This upright is the spine of a lever-operated citrus press. Heights are from its lower end.

- Base: a 21 mm socket whose floor is a 118 degree cone. An M10 bolt reaches 14 mm up into the column. An M8 cone-point screw bears on the rear at 17 mm and must fix the column's direction.
- Ring bracket: a 21 mm bore from 116 to 151 mm, held by a 6 mm spring pin from rear to front at 125 mm.
- Head: a 21 mm bore from 276.5 mm up to a flat floor at 327.5 mm, which the column must not touch. It has the same kind of pin at 318 mm.

The squeeze pushes head and bracket apart with up to 4 kN, 73 mm in front of the column's axis. Both must slide on from above. The column is in plain view and gets splashed with juice. We need 20,000 a year.

Bending decides this part: 4,000 × 0.073 = 292 Nm between bracket and head. The bores allow a bar of 20.92 mm before plating, with a section modulus of 899 mm³. That gives 325 MPa, plus 12 MPa of pull. Quenched and tempered 42CrMo4 bar yields at 650 MPa or more, so it holds with a factor of 1.9.

The column is one plain diameter, 327 mm long, so both castings slide on and the head's floor clears its end by 0.5 mm. The lower end is turned to a cone from 12 to 19.6 mm that centres in the socket, and is tapped M10 for 18 mm. A 90 degree seat, 7 mm wide, takes the set screw's point.

The two pin holes lie about 9 mm from the unloaded end of each bore, where little bending is left. Their edges are chamfered by 0.5 mm. The bar is ground, then chromed against juice.

The model, in FreeCAD:

```python
"""Column."""

from math import radians, tan
import FreeCAD as App
import Part
from FreeCAD import Vector

CHAMFER = 1
SMALL_EDGE = 0.5
DRILL_POINT, JIG_POINT = 140, 118  # carbide drills, and those of the drill press
COLUMN_D = 21
COLUMN_Z = 25
COLUMN_TOP = 352
BAR_PLAY = 0.08  # off the column's diameter before plating
SEAT_D, SEAT_TIP_D, COLUMN_LEAD = 19.6, 12, 5  # the cone on the column's foot fits the floor of the socket
SCREW_SEAT = 7
SEAT_PILOT = 2.5
CROSS_PIN_D = 6
BASE_SCREW_Z, RING_PIN_Z, HEAD_PIN_Z = 42, 150, 343  # where the column bends least
BOLT_D = 10
BOLT_PITCH = 1.5
BOLT_TAP = 18
BOLT_DRILL = 23
COLUMN_R = (COLUMN_D - BAR_PLAY) / 2
SEAT_SLOPE = 1 / tan(radians(JIG_POINT / 2))
COLUMN_FOOT = [(SEAT_TIP_D / 2, 0), (SEAT_D / 2, (SEAT_D - SEAT_TIP_D) / 2 * SEAT_SLOPE), (COLUMN_R, COLUMN_LEAD)]
PIN_HEIGHTS = (RING_PIN_Z, HEAD_PIN_Z)


def turned(outline, axis):
    """A solid of revolution about an axis through the origin, from its (x, z) outline."""
    points = [Vector(x, 0, z) for x, z in outline]
    face = Part.Face(Part.makePolygon(points + points[:1]))
    return face.revolve(Vector(0, 0, 0), axis, 360)


def drilled(d, depth, point, reamed):
    """A blind hole up from the origin, ending in the drill's point; reamed: (diameter, depth) of its wider mouth."""
    wide, deep = reamed
    outline = [(0, 0), (0, depth + d / 2 / tan(radians(point / 2))), (d / 2, depth), (d / 2, deep), (wide / 2, deep), (wide / 2, 0)]
    return turned(outline, Vector(0, 0, 1))


def screw_seat(d, x, z):
    """A countersink of 90 degrees for a screw's cone point, inwards along -X from (x, 0, z), with its pilot hole."""
    pilot_r = SEAT_PILOT / 2
    depth = d / 2 - SMALL_EDGE
    over = CHAMFER  # the cone runs on outside the column
    outline = [(over, 0), (over, d / 2 + over), (pilot_r - d / 2, pilot_r), (-depth, pilot_r), (-depth - pilot_r * SEAT_SLOPE, 0)]
    return turned(outline, Vector(1, 0, 0)).translated(Vector(x, 0, z))


height = COLUMN_TOP - COLUMN_Z
column = turned(
    [(0, 0), *COLUMN_FOOT, (COLUMN_R, height - CHAMFER), (COLUMN_R - CHAMFER, height), (0, height)],
    Vector(0, 0, 1),
)
column = column.cut(drilled(BOLT_D - BOLT_PITCH, BOLT_DRILL, DRILL_POINT, (BOLT_D, BOLT_TAP)))
column = column.cut(screw_seat(SCREW_SEAT, COLUMN_R, BASE_SCREW_Z - COLUMN_Z))

reach = COLUMN_R + CHAMFER
sink_r = CROSS_PIN_D / 2 + SMALL_EDGE + CHAMFER  # at the reach, on a cone of 90 degrees
for pin_z in PIN_HEIGHTS:
    z = pin_z - COLUMN_Z
    column = column.cut(Part.makeCylinder(CROSS_PIN_D / 2, 2 * reach, Vector(-reach, 0, z), Vector(1, 0, 0)))
    for side in (1, -1):
        column = column.cut(Part.makeCone(sink_r, 0, sink_r, Vector(side * reach, 0, z), Vector(-side, 0, 0)))

result = column.removeSplitter()
Part.show(result)
```
